Each wing of a small underwater vehicle ends in an upright fence below its tip. It hinders water from spilling round the tip and marks the widest point for people on deck. This is the port one.

Datum: wing's pivot axis at the vehicle's middle; x forward, y outboard, z up.
- The wing's underside at the tip is flat at z = 7, and its outer edge lies at y = 266, from x = -80 to 3.
- Two M4 screws come down through the wing at (-28, 254) and (-5, 254), with nuts below.
- The fence should reach at least 30 mm below the wing and not stand out past its edge.
- 150 N straight down on the fence, as from a hand, must not bend it for good.
- Seawater, sun and knocks on deck; it must be seen easily and be cheap to replace.
- 20 a year.

Two screws into a flat underside call for a simple angle. I laser-cut it from 2 mm 5052-H32, fold it once and paint it orange, so a bent one is replaced without touching the wing.

The flange is 20 mm wide and 64 long. It lies under the wing, with its bend flush with the tip at y = 266. The bend's inner radius is one thickness, 2 mm, and the flat beyond it leaves room for the nuts.

The upright reaches to z = -33, 40 mm below the wing. Its lower edge is set back, so the front edge leans slightly aft and the rear one more. Left sharp, both lower corners could cut a hand or a leg on deck, so they are rounded to 5 mm, which leaves 61 mm of the lower edge straight. The cut edges are deburred ahead of painting.

With 150 N pulling down on the upright, the lever to the screws is 11 mm. A hand fills the lower edge, so its pull centres at x = -35, behind both screws. The flange's front end bears on the wing at x = 2, and the rear screw carries 150 x 37 / 30 = 185 N. About 29 mm of the flange bends round that screw; less its 4.5 mm hole, that gives 2,035 / 16.3 = 125 MPa. 5052-H32 yields at about 190, so a hand won't bend it. A hard sideways blow at the lower edge will bend it before the wing.

The part in CadQuery (millimetres):

```python
"""Port tip plate."""

import cadquery as cq

CLEAR = {2: 2.4, 3: 3.4, 4: 4.5, 5: 5.5, 6: 6.6, 8: 9}
ARM_TOP = 10
SHEET = 3
WING_TIP = 266
TIP_SCREWS = ((-28, 254), (-5, 254))
TIP_SHEET, TIP_FLANGE_IN, TIP_TOP, TIP_FOOT, TIP_LOW = 2, 246, (-62, 2), (-72, 0), -33
TIP_CORNER = 5  # hands and legs meet the lower corners; all cut edges are deburred before painting

TIP_AT = ARM_TOP - SHEET

below = TIP_AT - 2 * TIP_SHEET

# A sheet bent down through a right angle at WING_TIP, with an inner radius of one thickness.
angle = (
    cq.Workplane("YZ", origin=(TIP_TOP[0], 0, 0))
    .moveTo(WING_TIP - 2 * TIP_SHEET, TIP_AT)
    .lineTo(TIP_FLANGE_IN, TIP_AT)
    .lineTo(TIP_FLANGE_IN, TIP_AT - TIP_SHEET)
    .lineTo(WING_TIP - 2 * TIP_SHEET, TIP_AT - TIP_SHEET)
    .tangentArcPoint((TIP_SHEET, -TIP_SHEET))
    .lineTo(WING_TIP - TIP_SHEET, below - 1)
    .lineTo(WING_TIP, below - 1)
    .lineTo(WING_TIP, below)
    .tangentArcPoint((-2 * TIP_SHEET, 2 * TIP_SHEET))
    .close()
    .extrude(TIP_TOP[1] - TIP_TOP[0])
)

plate = (
    cq.Workplane("XZ", origin=(0, WING_TIP, 0))
    .polyline([(TIP_FOOT[0], TIP_LOW), (TIP_FOOT[1], TIP_LOW), (TIP_TOP[1], below - 1), (TIP_TOP[0], below - 1)])
    .close()
    .extrude(TIP_SHEET)
    .edges("|Y")
    .edges("<Z")
    .fillet(TIP_CORNER)
)

screws = (
    cq.Workplane("XY", origin=(0, 0, TIP_AT))
    .pushPoints(TIP_SCREWS)
    .circle(CLEAR[4] / 2)
    .extrude(-TIP_SHEET)
)

result = angle.union(plate).cut(screws)
```
